An upright status light on each flank of a robot's column shows people what it is doing. This part is its window.

- The column's wall is ABS, 3 mm thick, with an outside radius of 200.9 at the light.
- The opening is upright, 206 × 12 mm with round ends. The joint between the column's front and rear halves runs down its middle.
- The rear half comes off for service, and the light must stay on the front half.
- An LED bar, 7 × 192 × 1.6 mm, shines outward from behind. It should look like an even line, and the bar must not be seen.
- No screws: the material around is thin and visible.
- Wiped with disinfectant.
- 600 a year.

Opal polycarbonate scatters the light and withstands knocks. It can crack where it is stressed and wetted by cleaners, so nothing is screwed through it. Tape holds it inside the front half alone, and the rear half can slide away.

A flange, 6 mm wider than the opening all round, lies behind the wall. Its front follows the wall's inner curve, so the tape beds evenly. The window itself fills the opening with 0.2 mm of play a side and stands 0.3 mm proud.

From behind, a pocket 8 mm wide and 202 long takes the LED bar and centres it sideways. It leaves 1.8 mm of opal material in front. With the bar on the pocket's floor, that blurs single LEDs into a line only if they sit about 2 mm apart or closer; a coarser row shows as dots. So the bar must be of the kind with close-set chips under one continuous coating, and a lit sample has to be looked at before the mould is cut. The sides have one degree of draft. Moulding gives the curved flange, the pocket and the clean face in one shot, and the gate sits on the flange's edge, out of sight.

The model, in CadQuery:

```python
"""Light strip. The origin is the middle of the opening, on the wall's outside; y runs up the column and z points outward."""

import math
import cadquery as cq

GLUE = 0.1
DRAFT = 1


def tan(angle):
    return math.tan(math.radians(angle))


COLUMN_WALL = 3
COLUMN_TOP = 1002
FLARE_R = 207
FLARE_Z = 432
TOP_R = 198.5
COLUMN_LEAN = math.degrees(math.atan2(FLARE_R - TOP_R, COLUMN_TOP - FLARE_Z))
STRIP, STRIP_Z, STRIP_LENS = (12, 206), 840, 1.8


def column_r(z):
    return FLARE_R - (z - FLARE_Z) * tan(COLUMN_LEAN)


def barrel(r):
    """The solid inside a round wall of radius r, as seen from a place on that wall at the origin."""
    return cq.Workplane("XZ", origin=(0, 0, -r)).circle(r).extrude(200, both=True)


STRIP_BACK = -COLUMN_WALL - 2

flange = (
    cq.Workplane("XY", origin=(0, 0, STRIP_BACK))
    .slot2D(STRIP[1] + 12, STRIP[0] + 12, 90)
    .extrude(2)
    .intersect(barrel(column_r(STRIP_Z) - COLUMN_WALL).translate((0, 0, -COLUMN_WALL - GLUE)))
)
lens = (
    cq.Workplane("XY", origin=(0, 0, STRIP_BACK + 1))
    .slot2D(STRIP[1] - 0.4, STRIP[0] - 0.4, 90)
    .extrude(-STRIP_BACK - 0.7, taper=DRAFT)
)
pocket = (
    cq.Workplane("XY", origin=(0, 0, STRIP_BACK))
    .slot2D(STRIP[1] - 4, STRIP[0] - 4, 90)
    .extrude(0.3 - STRIP_BACK - STRIP_LENS, taper=DRAFT)
)

result = flange.union(lens).cut(pocket)
```
